This housing tops a robot's 54 mm square electronics stack. From its lower rim and centre (x rearward, y right): a touch screen has 51 mm square, 1 mm glass over a 35 × 46 × 2.3 mm display; a 1 mm board has its underside at z 10.2 and M2 screws at (22, ±13.5) and (−22, −5). Four M2.5 screws come from below at ±22.3 mm and must clamp another board, whose top is at z −5.4. It lies in a frame, 51 mm square inside, that ends at z −0.2 and is located by this housing. Access is needed in front to a microSD card (y 6, z 9.35) and a 7 × 5.8 mm key (y −15.3, z 9.3), with openings for a lamp (y −7.2, z 9.3) and a microphone (y −7, z 4.5); on the right to USB-C (x 1.5, z 8.6), a 9.9 × 4.8 mm socket (x −12.5, z 7.8) and a like key (x 14.8, z 9.3). A 15 × 8 mm speaker sits left (x 5, z 8.5), an aerial at the rear. Side actions are dear; 3,000 a year.

An aerial inside the rear wall rules out metal, so the shell is ABS with 1.5 mm walls. It is 16 mm high, which fits glass, display and board one above the other.

The glass drops into a 1 mm deep recess and is taped to a 1.2 mm ledge, with a window for the display. Three bosses come down to the board and hold brass inserts, because M2 threads cut in plastic would soon strip.

The corner posts reach 5.4 mm below the rim, onto the lower board. Inserts in their ends take the stack screws, so one set of screws clamps that board and holds the shell.

Card slot, keys and sockets need edges all round, so these openings cannot run out to the rim. I group them in three walls and leave the rear one plain: three slides, not four. The card slot is only 1.2 mm high, too low for a card to tilt past its socket, with a dish for a fingernail. Behind 14 holes of 1.1 mm, small ribs locate the speaker. The holes stand in rows of 5, 4 and 5 at 3 mm pitch, at most 13.1 mm long, so the 15 mm speaker covers them all. Rows of 9, 8 and 9 would fill more of the wall, but at up to 25.1 mm their outer 12 holes would let out sound from the speaker's back, which weakens the low notes.

The part in CadQuery (millimetres):

```python
"""Controller shell."""

from math import copysign, radians, tan
import cadquery as cq

DRAFT, PIN_DRAFT = 0.7, 0.55  # of moulded walls and of cored holes
CHEEK_DRAFT = 3  # of windows that are open to a rim, where the mould shuts steel on steel
M25_CLEAR = 2.9
M2_INSERT, M25_INSERT = (3, 3), (3.5, 4)  # heat-set: hole and length
PLAY = 0.2  # between moulded faces
STACK = 54
STACK_R = 5.5
WALL = 1.5
ROOM = STACK - 2 * WALL
POST_AT, POST_FROM, SPIGOT, SPIGOT_R = 22.3, 19.3, 50.6, 2.8
BASE_TOP, FRAME_TOP, SHELL_H = 9.5, 16.5, 16
SHELL_Z = FRAME_TOP + PLAY  # the stack screws clamp the posts, not the rims
BOARD_T = 1
DRIVER_Z = BASE_TOP + 0.8
DRIVER_TOP = DRIVER_Z + BOARD_T
SPIGOT_H = SHELL_Z - DRIVER_TOP  # the controller's posts reach down to the driver board
SOCKET_H = 4.8
SOCKET_PITCH = 2
GLASS, GLASS_R, GLASS_T, LEDGE_T, LCD = 51, 4, 1, 1.2, (35, 46, 2.3)
POST_CORE_Z = 5
MAIN_Z = 10.2  # controller board above the shell's rim
MAIN_SCREWS = [(22, -13.5), (22, 13.5), (-22, -5)]
CARD_Y, CARD_Z, RESET_Y, KEY_Z, POWER_X, USB_X, PORT_A_X = 6, 9.35, -15.3, 9.3, 14.8, 1.5, -12.5
KEY = (7, 5.8)
CARD_SLOT = (11.6, 1.2)  # too low for a card to tilt past the socket
GRILLE_X, GRILLE_Z, GRILLE_PITCH, GRILLE_D = 5, 8.5, 3, 1.1
PRY_X, PRY = -14.5, (7, 1)
USB = (7.34, 8.9, 3.2)
SPEAKER = (15, 2.5, 8)
CRADLE_H = 1.2
BOSS_D = 5.6
QUADRANTS = [(1, 1), (-1, 1), (-1, -1), (1, -1)]

# stack walls seen from outside, with z outward and y up
FRONT = cq.Plane(origin=(-STACK / 2, 0, 0), xDir=(0, -1, 0), normal=(-1, 0, 0))
LEFT = cq.Plane(origin=(0, -STACK / 2, 0), xDir=(1, 0, 0), normal=(0, -1, 0))
RIGHT = cq.Plane(origin=(0, STACK / 2, 0), xDir=(-1, 0, 0), normal=(0, 1, 0))


def rounded(width, height, radius):
    return cq.Sketch().rect(width, height).vertices().fillet(radius)


def disc(diameter):
    return cq.Sketch().circle(diameter / 2)


def drafted(sketch, z0, z1, angle=DRAFT, plane="XY", at=((0, 0),)):
    """Prisms that have the sketch's size at z0 and narrow toward z1; with a negative angle they widen."""
    return (
        cq.Workplane(plane)
        .workplane(offset=z0)
        .pushPoints(list(at))
        .placeSketch(sketch)
        .extrude(z1 - z0, taper=angle)
    )


def opening(sketch, wall, *at):
    """A straight cut through a stack wall, from 1 outside it."""
    return drafted(sketch, 1, -WALL - 0.4, 0, wall, at)


def socket_width(pins):
    return SOCKET_PITCH * pins + 1.9


POSTS = [(i * POST_AT, j * POST_AT) for i, j in QUADRANTS]

# corner blocks, of which only the inner corner shapes the posts
BLOCK = 12
BLOCK_AT = POST_FROM + BLOCK / 2
BLOCKS = [(i * BLOCK_AT, j * BLOCK_AT) for i, j in QUADRANTS]
block = rounded(BLOCK, BLOCK, POST_AT - POST_FROM)

# The ends of the corner posts, which locate the driver frame and clamp its board; drawn downward.
spigots = drafted(rounded(SPIGOT, SPIGOT, SPIGOT_R), 0, SPIGOT_H, plane="YX").intersect(
    drafted(block, 0, SPIGOT_H, plane="YX", at=BLOCKS)
)

# The room inside, less posts, bosses and speaker cradle
ceiling = SHELL_H - GLASS_T - LEDGE_T
room = drafted(cq.Sketch().rect(ROOM, ROOM), 0, ceiling).cut(drafted(block, 0, ceiling, -DRAFT, at=BLOCKS))

# bosses, joined to the wall
bosses = [(x + copysign(BOSS_D / 2, x), y) for x, y in MAIN_SCREWS]
room = room.cut(
    drafted(rounded(2 * BOSS_D, BOSS_D, BOSS_D / 2 - 0.1), MAIN_Z + BOARD_T, ceiling, -DRAFT, at=bosses)
)

# Ribs on the left wall that take the speaker's upper edge: one at each end, and a stop between them.
top, end = GRILLE_Z + SPEAKER[2] / 2, SPEAKER[0] / 2 + PLAY + 0.5
for dx, foot in ((-end, top - CRADLE_H), (0, top + 0.1), (end, top - CRADLE_H)):
    room = room.cut(
        drafted(rounded(1, 2 * CRADLE_H, 0.3), foot, ceiling, -DRAFT, at=[(GRILLE_X + dx, -ROOM / 2)])
    )

shell = (
    drafted(rounded(STACK, STACK, STACK_R), 0, SHELL_H)
    .faces(">Z")
    .edges()
    .fillet(0.8)
    .union(spigots)
    .cut(drafted(rounded(GLASS + 0.3, GLASS + 0.3, GLASS_R + 0.15), SHELL_H, SHELL_H - GLASS_T))
    .cut(room)
    .cut(drafted(rounded(LCD[0] + 0.8, LCD[1] + 0.8, 1), ceiling, SHELL_H - GLASS_T))
    .cut(drafted(disc(M2_INSERT[0]), MAIN_Z + BOARD_T, SHELL_H - GLASS_T, 0, at=MAIN_SCREWS))
)

# Stack screws
insert_top = M25_INSERT[1] + 1 - SPIGOT_H
shell = (
    shell.cut(drafted(disc(M25_INSERT[0]), -SPIGOT_H, insert_top, PIN_DRAFT, at=POSTS))
    .cut(drafted(disc(M25_CLEAR), insert_top, POST_CORE_Z, at=POSTS))
    # cored from under the glass
    .cut(drafted(disc(3.2), SHELL_H - GLASS_T, POST_CORE_Z + 1.5, at=POSTS))
)

# Pry notch, open to the rim
flare = PRY[1] * tan(radians(CHEEK_DRAFT))
notch = (
    cq.Workplane(LEFT)
    .workplane(offset=1)
    .polyline(
        [
            (PRY_X - PRY[0] / 2 - flare, 0),
            (PRY_X + PRY[0] / 2 + flare, 0),
            (PRY_X + PRY[0] / 2, PRY[1]),
            (PRY_X - PRY[0] / 2, PRY[1]),
        ]
    )
    .close()
    .extrude(-1 - WALL - 0.5)
)
shell = shell.cut(notch)

key = cq.Sketch().slot(KEY[0] - KEY[1], KEY[1] + 2 * PLAY)

# Front wall
shell = (
    shell.cut(opening(key, FRONT, (-RESET_Y, KEY_Z)))
    .cut(opening(rounded(*CARD_SLOT, 0.3), FRONT, (-CARD_Y, CARD_Z)))  # microSD socket
    .cut(opening(disc(1.1), FRONT, (7.2, KEY_Z)))  # lamp
    .cut(opening(rounded(1, 2.6, 0.3), FRONT, (6, 4.5), (8, 4.5)))  # microphone
    # dish for a fingernail
    .cut(drafted(disc(9), 0.4, -0.7, 65, FRONT, [(-CARD_Y, CARD_Z - 0.15)]))
)

# Left wall
grille = [
    (GRILLE_X + (i - (count - 1) / 2) * GRILLE_PITCH, GRILLE_Z + dz)
    for count, dz in ((5, -2), (4, 0), (5, 2))  # every hole lies over the speaker
    for i in range(count)
]
shell = shell.cut(opening(disc(GRILLE_D), LEFT, *grille))

# Right wall
shell = (
    shell.cut(opening(key, RIGHT, (-POWER_X, KEY_Z)))
    .cut(opening(rounded(USB[1] + 0.5, USB[2] + 0.5, 1.5), RIGHT, (-USB_X, MAIN_Z - USB[2] / 2)))
    .cut(
        opening(
            rounded(socket_width(4) + PLAY, SOCKET_H + PLAY, 0.3),
            RIGHT,
            (-PORT_A_X, MAIN_Z - SOCKET_H / 2),
        )
    )
)

result = shell
```
